Positions are from the point where the boom line crosses the slewing axis.

- Covers the left half of a robot's boom, as seen from the front, against rebound and wash water. The right half meets it on the boom's middle plane.
- Length: from 1,080 mm ahead, where the boom's nose comes out, to 800 mm behind.
- Fixings: two posts with M6 threads, ending 311 mm out and 104 mm ahead, at the boom line and 90 mm below it. A round badge, 200 mm across, sits over both on the outside.
- Two rubber mounts with upright M6 threads: 112 mm out, 900 ahead, 121 above; and 135 out, 562 behind, 111 above.
- Five latches join the halves, with a screw 24 mm from the seam.
- A rubber strip, stuck into the right half, laps 12 mm under this one along the top and covers the seam.
- Inside, a sensor reaches 313 mm out at 690 mm behind.
- Below, the boom's support needs an opening 170 mm out, from 280 ahead to 650 behind.
- One person lifts it off. 20 a year.

A shell nearly 1.9 m long that one person lifts has to be thin and light. At 20 a year one vacuum-forming mould pays, and an injection mould doesn't. ABS with a 3 mm wall suits the process and stands water and knocks. The sheet must start at about 8 mm, though: the dish has some 1.6 m² of surface over a mouth of 0.57 m², so the sheet thins to little more than a third. The 3 mm is a mean, and the deep corners come out thinner.

With the split on the middle plane, the half is an open dish about 320 mm deep. Top and underside slope by 3 in 100 toward the seam, so it leaves the mould. The rear end is closed and rounded; the front is open for the nose.

At the sensor the shell is about 321 mm wide, which leaves some 5 mm inside. A shallow round recess gives the badge a flat seat, and its floor rests on the two posts. The opening below is routed to 176 mm, from 290 ahead to 660 behind. Holes of 7 mm suit the M6 screws, and 6 mm holes take rivet nuts for the latches.

The model, in build123d:

```python
"""Left cover."""

import functools
import math
from bisect import bisect
from itertools import accumulate
from build123d import *

GUIDE_H = 212
GEAR_CASE_TOP = 71
COVER_WALL, COVER_EDGE, BADGE_X, BADGE_Y, BADGE_Z, BADGE_R = 3, 12, 314, -104, -45, 100
COVER_ROWS = ((-1083, -135, 126, 206, 5), (-800, -170, 129, 207, 5.5), (-550, -198, 130, 208, 5.5), (-410, -203, 130, 212, 4.8), (-335, -204, 130, 242, 3.6),
              (-265, -205, 130, 298, 3.8), (-190, -205, 130, 320, 5.5), (0, -205, 128, 323, 6), (300, -202, 125, 323, 6), (500, -165, 120, 323, 6), (720, -108, 113, 321, 6), (806, -88, 110, 312, 6))
COVER_OPENING, COVER_SEAM = (176, -290, 660), 0.5
LATCHES = ((-1020, 1), (-1020, -1), (600, 1), (-650, 1), (-280, 1))
COVER_MOUNTS = ((112, -900, GUIDE_H / 2, 15), (135, 562, GEAR_CASE_TOP, 40))  # x, y, foot and height
RIVET_NUT = {4: 6, 5: 7}  # its hole, by its thread
X, Y, Z = Vector(1, 0, 0), Vector(0, 1, 0), Vector(0, 0, 1)
UPWARD = (Align.CENTER, Align.CENTER, Align.MIN)
CUT = Mode.SUBTRACT


def facing(at, way, spin=0):
    """A place whose z points along way; its x lies along X (along Y, if way is X), turned by spin."""
    way = Vector(way).normalized()
    first = Y if abs(way.X) > 0.9 else X
    return Plane(at, x_dir=first - way * first.dot(way), z_dir=way).location * Rot(0, 0, spin)


def at_x(points, x):
    return [(x, y, z) for y, z in points]


def edges_through(points, closed=True):
    """Lines through the points (u, v); a third number rounds that corner, or chamfers it if negative."""
    flat, runs = [Vector(p[0], p[1]) for p in points], []
    for k, p in enumerate(points):
        here, size = flat[k], p[2] if len(p) > 2 else 0
        if not size:
            runs.append((here, None, here))
            continue
        back, ahead = (flat[k - 1] - here).normalized(), (flat[(k + 1) % len(flat)] - here).normalized()
        half = math.radians(back.get_angle(ahead)) / 2
        cut = size / math.tan(half) if size > 0 else -size
        a, b = here + back * cut, here + ahead * cut
        runs.append((a, Edge.make_three_point_arc(a, here + (back + ahead).normalized() * (size / math.sin(half) - size), b) if size > 0 else Edge.make_line(a, b), b))
    edges = []
    for k, (_, corner, end) in enumerate(runs):
        edges += [corner] if corner else []
        start = runs[(k + 1) % len(runs)][0]
        if (closed or k < len(runs) - 1) and (start - end).length > 1e-6:
            edges.append(Edge.make_line(end, start))
    return edges


def outline(points, plane=Plane.XY):
    return plane * Face(Wire(edges_through(points)))


def oblong(u0, u1, v0, v1, r=0):
    return [(u0, v0, r), (u1, v0, r), (u1, v1, r), (u0, v1, r)]


def slab(points, plane, thickness, mode=Mode.ADD):
    extrude(outline(points, plane), amount=thickness, dir=plane.z_dir, mode=mode)


def block(x0, x1, y0, y1, z0, z1, r=0, mode=Mode.ADD):
    slab(oblong(*sorted((x0, x1)), *sorted((y0, y1)), r), Plane.XY.offset(min(z0, z1)), abs(z1 - z0), mode)


def turned(points, place=Location(), mode=Mode.ADD):
    """A profile (r, z) revolved about the z of place."""
    revolve(place * outline(points, Plane.XZ), axis=Axis.Z.located(place), mode=mode)


def rounds(points, way, d, length, mode=Mode.ADD):
    with Locations(*[facing(p, way) for p in points]):
        Cylinder(d / 2, length, align=UPWARD, mode=mode)


def holes(points, way, d, depth):
    rounds(points, way, d, depth, CUT)


COVER_POSTS = [(BADGE_Y, z) for z in (0, 2 * BADGE_Z)]


def cover_section(y, low, high, half, n):
    """The right half of a section of the cover, from the top: full, with draft from the seam."""
    turns = [k * math.pi / 400 for k in range(401)]
    out = [abs(math.sin(t)) ** (2 / n) if 0 < k < 400 else 0 for k, t in enumerate(turns)]
    fine = [Vector(half * r, y, (low + high) / 2 + ((high - low) / 2 - 0.03 * half * r) * math.copysign(abs(math.cos(t)) ** (2 / n), math.cos(t))) for t, r in zip(turns, out)]
    run = [0, *accumulate((b - a).length for a, b in zip(fine, fine[1:]))]
    spots = [(bisect(run, d := run[-1] * k / 16) - 1, d) for k in range(1, 16)]
    points = [fine[0], *(fine[i] + (fine[i + 1] - fine[i]) * ((d - run[i]) / (run[i + 1] - run[i])) for i, d in spots), fine[-1]]
    return section_through(points)


def section_through(points):
    step = sum((b - a).length for a, b in zip(points, points[1:])) / (len(points) - 1)
    return Edge.make_spline(points, [Vector(way, 0, -0.03).normalized() * step for way in (1, -1)], parameters=list(range(len(points))), scale=False)


def even(rows, count):
    """Rows at even steps, on curves that pass through the given ones and never overshoot them."""
    steps = [math.hypot(b[0] - a[0], max(abs(v - u) for u, v in zip(a[1:4], b[1:4]))) for a, b in zip(rows, rows[1:])]
    rates = [[(v - u) / h for u, v in zip(a, b)] for a, b, h in zip(rows, rows[1:], steps)]
    slopes = [rates[0], *([2 * p * q / (p + q) if p * q > 0 else 0 for p, q in zip(a, b)] for a, b in zip(rates, rates[1:])), rates[-1]]
    out = []
    for i in range(count):
        s, k = i * sum(steps) / (count - 1), 0
        while k < len(steps) - 1 and s > steps[k]:
            s, k = s - steps[k], k + 1
        t, h = s / steps[k], steps[k]
        out.append([(1 + 2 * t) * (1 - t) ** 2 * a + t * (1 - t) ** 2 * h * p + t * t * (3 - 2 * t) * b + t * t * (t - 1) * h * q for a, b, p, q in zip(rows[k], rows[k + 1], slopes[k], slopes[k + 1])])
    return out


@functools.cache
def cover_body(wall=0, past=0):
    """The right half of the cover as a solid, or with wall the room in it; past lengthens it at the mouth and beyond the seam."""
    rows = even(COVER_ROWS, 80)
    rows[-1][0] += 30
    curves, wires = [cover_section(*row) for row in rows], []
    spots = [[curve @ (j / 32) for j in range(33)] for curve in curves]
    for k, curve in enumerate(curves):
        points = []
        for j, here in enumerate(spots[k]):
            inward = Y.cross(curve % (j / 32)) if 0 < j < 32 else Z * (1 if j else -1)
            along = spots[min(k + 1, len(rows) - 1)][j] - spots[max(k - 1, 0)][j]
            points.append(here + X * COVER_SEAM / 2 + inward * wall * math.hypot(1, along.dot(inward) / along.Y))
        back = [points[-1], points[-1] - X * (past + 1), points[0] - X * (past + 1), points[0]]
        wires.append(Wire([section_through(points), *(Edge.make_line(a, b) for a, b in zip(back, back[1:]))]))
    end = COVER_ROWS[-1][0] - wall
    with BuildPart() as p:
        add(Solid.make_loft(wires))
        if past:
            extrude(Face(wires[0]), amount=past, dir=-Y)
        slab([(COVER_SEAM / 2 - past, -1200), (400, -1200), (400, end - 24), (250, end - 4, 400), (COVER_SEAM / 2 - past, end + 4 + 0.032 * past)], Plane.XY.offset(-300), 600, Mode.INTERSECT)
        fillet([e for e in p.edges() if e.center().Y > end - 30 and e.geom_type == GeomType.BSPLINE], COVER_EDGE - wall)
        turned([(0, BADGE_X - wall), (BADGE_R + 12 + wall / 5, BADGE_X - wall, 56 + wall), (BADGE_R + 54 + wall / 5, BADGE_X + 16 - wall), (0, BADGE_X + 16 - wall)], facing((0, BADGE_Y, BADGE_Z), X), CUT)
    return p.part


def latch_place(y, side):
    """Where a latch lies across the seam; its z points away from the cover."""
    rows = even(COVER_ROWS, 400)
    k = bisect([r[0] for r in rows], y)
    (y0, *a), (y1, *b) = rows[k - 1], rows[k]
    z0, z1 = a[side > 0], b[side > 0]
    return facing((0, y, z0 + (z1 - z0) * (y - y0) / (y1 - y0) + 0.05 * side), Vector(0, z0 - z1, y1 - y0) * side)


LATCH_SCREW_X = 24


def make_right_cover():
    with BuildPart() as p:
        add(cover_body())
        add(cover_body(COVER_WALL, 12), mode=CUT)
        block(-25, COVER_OPENING[0], *COVER_OPENING[1:], -260, -110, 10.5, CUT)
        holes(at_x(COVER_POSTS, BADGE_X), -X, 7, COVER_WALL)
        holes([(x, y, foot + height - 5) for x, y, foot, height in COVER_MOUNTS], Z, 7, 12)
        for y, side in LATCHES:
            place = latch_place(y, side)
            holes([(place * Pos(LATCH_SCREW_X, 0, 2)).position], -Plane(place).z_dir, RIVET_NUT[4], 10)
    return p.part


right_cover = functools.cache(make_right_cover)

with BuildPart() as p:
    add(mirror(right_cover(), Plane.YZ, mode=Mode.PRIVATE))

result = p.part
```
